A hand-operated bench press squeezes work between a vertical ram and this part, which is both its foot and its table. Positions start at the ram's axis on the table face, with y to the back.

- Work 110 mm wide and 130 mm deep, centred on the axis, is fully supported and easy to centre.
- Two columns stand at x = ±80, y = 0, on 28 mm shoulders. Below each shoulder come a 20 mm plain foot, 11.5 mm long, and an M16 thread, usable from 15.5 mm down and ending at 33 mm. It takes a 30 × 3 mm washer and a nut 14.8 mm high.
- The columns must not touch the bench.
- Three M8 bench bolts sit on a 260 mm circle centred at y = -28, one at the front.
- Load: 10 kN down on the axis, 5 kN up at each column; 46 kN in all after a violent pull.
- Footprint: within a 320 mm circle. Mass: at most 12 kg.
- Indoors, in plaster dust. 2,000 a year.

The load goes down at the ram and returns at the columns, so the base is first a beam: 5,000 × 80 = 400 N m. A solid strip 70 mm wide and 34 mm high runs under the columns. Less the centring hole, its section modulus is about 13,200 mm³, giving 30 MPa, or 140 MPa at 46 kN, which needs testing.

Sand-cast iron suits this bulky, ribbed shape at 2,000 a year. Without pockets, it would weigh 13 kg (1,815 cm³ × 7.2 g). Four pockets, 20 mm deep with 3° draft, remove about 2.5 kg and leave a cross rib and a solid rim.

The 235 mm table is centred on the bolt circle. The work's rear corners lie 108 mm from its middle, inside the edge. Its 34 mm height keeps the column ends 1 mm off the bench. Recesses 21 mm deep leave 13 mm of iron under each shoulder, so the washer brings the nut onto full thread. Outside the table the rim drops to 22 mm, where the bench bolts seat.

The part in CadQuery (millimetres):

```python
"""Base. The origin is the middle of its underside, z up; the ram's axis meets the table face at (0, 28, 34)."""

from math import radians, tan
import cadquery as cq

DRAFT = 1.5
EDGE = 0.5
BASE_D, RIM_H, TABLE_D, TABLE_Z = 280, 22, 235, 34
BASE_OFFSET = 28  # columns and ram stand behind the table's middle
BOLT_CIRCLE, BOLT_HOLE = 260, 9  # three M8 bench bolts, ISO 273
CENTRE_HOLE, CENTRE_DEPTH = 6, 10  # centres the work
HOLLOW_D, HOLLOW_H, BEAM_W, RIB_W, BASE_STOCK = 210, 20, 70, 14, 3  # ribbed underside
RECESS_D, RECESS_H = 38, 21  # for the column nuts
COLUMN_X = 80
FOOT_D = 20
COLUMNS = [(-COLUMN_X, BASE_OFFSET), (COLUMN_X, BASE_OFFSET)]


def point(d):
    """The length of a 118 degree drill's point."""
    return d / 2 * tan(radians(31))


def drilled(d, depth):
    """The room of a blind hole, from the table's top downward."""
    return (
        cq.Workplane("XZ", origin=(0, BASE_OFFSET, TABLE_Z))
        .polyline([(0, 0), (d / 2, 0), (d / 2, -depth), (0, -depth - point(d))])
        .close()
        .revolve(360, (0, 0, 0), (0, 1, 0))
    )


def base_hollows():
    """Four drafted pockets between the rim, a beam under the columns and a cross rib."""
    plan = (
        cq.Sketch()
        .circle(HOLLOW_D / 2)
        .push([(0, BASE_OFFSET)])
        .rect(BASE_D, BEAM_W, mode="s")
        .reset()
        .rect(RIB_W, BASE_D, mode="s")
        .reset()
        .vertices()
        .fillet(8)
        .reset()
    )
    return (
        cq.Workplane("XY", origin=(0, 0, -BASE_STOCK))
        .placeSketch(plan)
        .extrude(HOLLOW_H + BASE_STOCK, taper=2 * DRAFT)
        .faces(">Z")
        .edges()
        .fillet(5)
    )


def base_outline():
    rim, table = BASE_D / 2, TABLE_D / 2
    return [(0, 0), (rim - EDGE, 0), (rim, EDGE), (rim, RIM_H - EDGE), (rim - EDGE, RIM_H), (table, RIM_H),
            (table, TABLE_Z - EDGE), (table - EDGE, TABLE_Z), (0, TABLE_Z)]


bolt_holes = (
    cq.Workplane("XY")
    .polarArray(BOLT_CIRCLE / 2, -90, 360, 3)
    .circle(BOLT_HOLE / 2)
    .extrude(TABLE_Z)
)
column_holes = cq.Workplane("XY").pushPoints(COLUMNS).circle(FOOT_D / 2).extrude(TABLE_Z)
recesses = cq.Workplane("XY").pushPoints(COLUMNS).circle(RECESS_D / 2).extrude(RECESS_H)

result = (
    cq.Workplane("XZ")
    .polyline(base_outline())
    .close()
    .revolve(360, (0, 0, 0), (0, 1, 0))
    .cut(base_hollows())
    .cut(bolt_holes)
    .cut(drilled(CENTRE_HOLE, CENTRE_DEPTH))
    .cut(column_holes)
    .cut(recesses)
)
```
